An operator standing in front of a robot cell needs four push buttons and an emergency stop in easy view. Round the back, out of casual reach, go a rotary selector and a push button for releasing the robot's brakes.

The housing for these is welded on a flat cabinet roof, 885 mm above the floor, over an opening 176 mm wide and 103 deep. Datum: the middle of that opening's front edge. Signal posts on both sides leave 234 mm between them. Separate flat plates of 1.9 mm steel will close the two ends; you do the part between them.

All seven devices are the 22 mm kind, the buttons with 29 mm bezels. They reach up to 42 mm behind the panel, and the stop has a 75 mm yellow disc under it. The stop gets hit hard. Make 60 a year.

Front, sloping face and back are one strip of 1.9 mm DC01, laser cut flat with all its holes and then bent twice. It is 196.2 mm wide, so with the end plates the housing is 200 mm and fits between the posts. The front stands 10 mm ahead of the opening, and the depth is 115 mm, which covers it.

The front is 84 mm high, and the face rises from it at 25 degrees, tilted toward a standing operator. Its folds at front and back stiffen it against a blow on the stop.

All holes are 22.3 mm. The stop is in the middle, 58 mm up the slope. The buttons are 61 mm to each side, at 48 and 90 mm. That leaves almost 10 mm between bezels and yellow disc, so a hand that goes for the stop has room.

The brake controls are in the back wall, 30 mm either side of the middle and 35 mm above the roof.

CAD program (build123d, mm):

```python
"""Console. It is drawn where it stands in the cell: z is the height above the floor, the operator stands towards -y, and the brief's datum is at (0, -890, 885)."""

from math import cos, radians, sin, tan
from build123d import *

SHEET, SHEET_R = 1.9, 2.5
ROOF_Z = 885
CONSOLE_W, CONSOLE_Y, CONSOLE_D, CONSOLE_Z, CONSOLE_SLOPE = 200, -900, 115, 969, 25
BUTTONS = [(x, s) for s in (48, 90) for x in (-61, 61)]  # across, and up the slope
STOP_AT, PANEL_HOLE = (0, 58), 22.3
RELEASE_X, RELEASE_Z = 30, 920  # axis selector and hold-to-run button of the brake release, on the console's back


def outline(points, plane=Plane.XZ):
    """A face through (u, v) corners. A third number breaks that corner: a chamfer if positive, a radius if negative."""
    edges, ends = [], []
    for k, p in enumerate(points):
        a, b, c = (Vector(*q[:2]) for q in (points[k - 1], p, points[(k + 1) % len(points)]))
        u, v, size = (a - b).normalized(), (c - b).normalized(), p[2] if len(p) > 2 else 0
        half = radians(u.get_angle(v)) / 2
        back = size if size >= 0 else -size / tan(half)
        ends.append((b + u * back, b + v * back))
        if size > 0:
            edges.append(Edge.make_line(*ends[-1]))
        elif size < 0:
            edges.append(Edge.make_three_point_arc(ends[-1][0], b + (u + v).normalized() * (size - size / sin(half)), ends[-1][1]))
    edges += [Edge.make_line(p[1], q[0]) for p, q in zip(ends, ends[1:] + ends[:1]) if (p[1] - q[0]).length > 1e-6]
    return plane * Face(Wire.combine(edges)[0])


def folded(points, t, r, plane):
    """The section of a sheet whose outside runs through points, with the metal to its right, and inner bend radius r."""
    ways = [(Vector(*q) - Vector(*p)).normalized() for p, q in zip(points, points[1:])]
    outside, inside = [], []
    for p, u, v in zip(points, ways[:1] + ways, ways + ways[-1:]):
        turn, shift = u.cross(v).Z, Vector(u.Y + v.Y, -u.X - v.X) * (t / (1 + u.dot(v)))
        radii = (0, 0) if abs(turn) < 1e-9 else (r + t, r) if turn < 0 else (r, r + t)
        outside.append((*p, -radii[0]))
        inside.append((p[0] + shift.X, p[1] + shift.Y, -radii[1]))
    return outline(outside + inside[::-1], plane)


def facing(point, normal):
    return Location(Plane(point, z_dir=normal))


def holes(places, d, depth, sunk=0, blind=False):
    """Holes down from each place; with sunk, the 90 degree seat of an ISO 10642 screw of that size. A blind one ends in the drill's point."""
    head, rise = 1.12 * sunk, 0.14 * sunk  # the cone runs on above the head, where the wall curves up
    mouth = [(0, 3), (head + rise, 3), (head + rise, rise), (d / 2, d / 2 - head)] if sunk else [(0, 0), (d / 2, 0)]
    tool = Solid.revolve(outline(mouth + [(d / 2, -depth), (0, -depth - 0.3 * d * blind)]), 360, Axis.Z)
    with Locations(*places):
        add(tool, mode=Mode.SUBTRACT)


def at_xy(points, z, up=True):
    return [Pos(x, y, z) * Rot(0 if up else 180, 0, 0) for x, y in points]


PANEL = Location(Plane((0, CONSOLE_Y, CONSOLE_Z), x_dir=(1, 0, 0), z_dir=(0, -sin(radians(CONSOLE_SLOPE)), cos(radians(CONSOLE_SLOPE)))))


def console_outline():
    return [(CONSOLE_Y, ROOF_Z), (CONSOLE_Y, CONSOLE_Z), (CONSOLE_Y + CONSOLE_D, CONSOLE_Z + CONSOLE_D * tan(radians(CONSOLE_SLOPE))), (CONSOLE_Y + CONSOLE_D, ROOF_Z)]


def release_places():
    return [facing((x, CONSOLE_Y + CONSOLE_D, RELEASE_Z), (0, 1, 0)) for x in (-RELEASE_X, RELEASE_X)]


with BuildPart() as console:
    extrude(folded(console_outline(), SHEET, SHEET_R, Plane.YZ), CONSOLE_W / 2 - SHEET, both=True)
    holes([PANEL * at for at in at_xy(BUTTONS + [STOP_AT], 0)] + release_places(), PANEL_HOLE, SHEET)

result = console.part
```
